One bracket has to serve as hip, shoulder, hand and collar in a screwed-together toy robot.

- Datum: the outer face of its seat, on the axis of the M3.5 screw that fixes it.
- Two limb beams lie against its outside, their inner faces 13 mm apart.
- Cross axes through both sides lie 5.5 and 15.5 mm from the datum face. Holes are 4.3 mm.
- At the hip, a 4 mm rod fills the 5.5 mm axis, while the fixing screw's head, 2.3 mm high, sits inside on the seat.
- At the wrist, two screws face each other on the 15.5 mm axis. Each has a 2.8 mm nut inside and reaches 3.2 mm past the bracket's inner face.
- Worst load: 20 N on the seat's screw, along its axis.
- Children handle it. 400,000 a year.

The hip sets the sheet thickness. The rod's near side is 5.5 − 2 = 3.5 mm from the datum face, and the screw head takes 2.3 mm, so the seat can be 1.2 mm at most. I use 0.8 mm DC01, which leaves 0.4 mm clear.

A strip 9.5 mm wide is enough. Taken as a simple span of 13 mm, the seat sees 20 × 13/4 = 65 N mm. Across the hole the section is 5.2 × 0.8²/6 = 0.555 mm³, or 0.533 mm³ once tumbling has rounded its edges by 0.2 mm, which gives 122 MPa, below the 140 MPa from which DC01 can yield.

Inside, 11.4 mm remains between the legs, so the two wrist screws end 5 mm apart. The legs finish in half-rounds about their outer holes, 20.25 mm from the datum face. At 400,000 a year the bracket is pierced, notched, bent and parted in one progressive die. The die leaves the cut edges square, with burrs on them that can cut a child's fingers. The brackets are therefore tumbled with ceramic chips after the die, until the burrs are gone and the edges, those of the holes too, are rounded by about 0.2 mm. The program draws the edges square, as the die cuts them.

CAD program (build123d, mm):

```python
"""U bracket."""

from build123d import *

PITCH = 10
HOLE = 4.3
SHEET, BEND_R = 0.8, 0.8
STRIP_W = 9.5
FIRST_HOLE = 5.5  # from the outside of a bend
U_W, U_HOLES = 13, (FIRST_HOLE, FIRST_HOLE + PITCH)


def bent_section(*corners):
    """The edge view of a bent strip, on the XZ plane, from the corners of its middle line."""
    with BuildSketch() as section:
        with BuildLine():
            FilletPolyline(*corners, radius=BEND_R + SHEET / 2)
        trace(line_width=SHEET)
    return Plane.XZ * section.sketch


def channel_section(width, height):
    x = (width - SHEET) / 2
    return bent_section((-x, height), (-x, SHEET / 2), (x, SHEET / 2), (x, height))


width = U_W
web_holes = 1
leg_holes = U_HOLES

section = channel_section(width, leg_holes[-1] + STRIP_W)
with BuildPart() as strip:
    extrude(section, amount=STRIP_W, both=True)
    with BuildSketch(Plane.YZ):
        SlotCenterToCenter(2 * leg_holes[-1], STRIP_W, rotation=90)
        with Locations(*[(0, z) for z in leg_holes]):
            Circle(HOLE / 2, mode=Mode.SUBTRACT)
    extrude(amount=width, both=True, mode=Mode.INTERSECT)
    with GridLocations(PITCH, 0, web_holes, 1):
        Hole(HOLE / 2)

result = strip.part  # cut edges are drawn square; tumbling rounds them by about 0.2
```
